Along the head end of each rising half of an adjustable bed, the deck board needs an edge below it that backs a foam strip and takes the staples of the cloth cover. Measured from the bed's centre line, the 12 mm deck board has 3 mm wood screws, 30 mm long, at 43, 257, 472 and 686 mm, 7.5 mm in from its end; a side board's inner face stands at 711 mm, the other half's cover begins across the centre line, and a steel bar lies 18 mm in from the deck's end. The cover turns under 76 mm below the deck board, the load is only the cloth's pull and household knocks, and two per bed makes 40,000 a year.

Staples and wood screws both want solid wood, and nothing here is heavily loaded, so this is a sawn pine batten. It is 76 mm high, which brings its lower edge exactly to where the cover turns under.

A thickness of 15 mm puts the screws in its middle when its face is flush with the deck board's end, and leaves 3 mm to the steel bar behind. Lengthwise it runs from 18 to 711 mm. It butts against the side board, and stays back from the centre line so that the cover can wrap round its end.

Four pilot holes, 2.1 mm across and 21 mm deep, are drilled in the top edge. The screws reach 18 mm into the pine, so they never bottom out, and the pilots keep the narrow edge from splitting. Glue along the joint does the rest.

The part in OpenSCAD (millimetres):

```openscad
// Head end apron.

$fn = 96;

DECK_TUBE = [20, 30, 1.5];
DECK_Y = 745;
SKIRT = 96;
BOARD_T = 12;
TOPPER_T = 6;
CLOTH_T = 1;
BOLSTER_T = 18;
APRON_T = 15;  // under the cloth
SPLIT_GAP = 10;
BOARD_Z = DECK_TUBE[1] / 2;
TOPPER_Z = BOARD_Z + BOARD_T;
CLOTH_Z = TOPPER_Z + TOPPER_T;
TOP_Z = CLOTH_Z + CLOTH_T;
EDGE = BOLSTER_T + CLOTH_T;
BOARD_Y = DECK_Y - EDGE;
APRON_Y = BOARD_Y - APRON_T;
APRON_PILOT = [2.1, 21];  // diameter, depth

APRON_H = SKIRT - CLOTH_T - (TOP_Z - BOARD_Z);
SCREW_PITCH = 300;

start = SPLIT_GAP + 8;
end = APRON_Y;
eps = 0.01;

// Even places along an apron, 25 from its ends.
function spaced(start, end, pitch) =
    let (first = start + 25, last = end - 25, steps = ceil((last - first) / pitch))
    [for (k = [0:steps]) first + (last - first) * k / steps];

difference() {
    translate([start, -APRON_T / 2, -APRON_H])
        cube([end - start, APRON_T, APRON_H]);

    for (x = spaced(start, end, SCREW_PITCH))
        translate([x, 0, -APRON_PILOT[1]])
            cylinder(d = APRON_PILOT[0], h = APRON_PILOT[1] + eps);
}
```
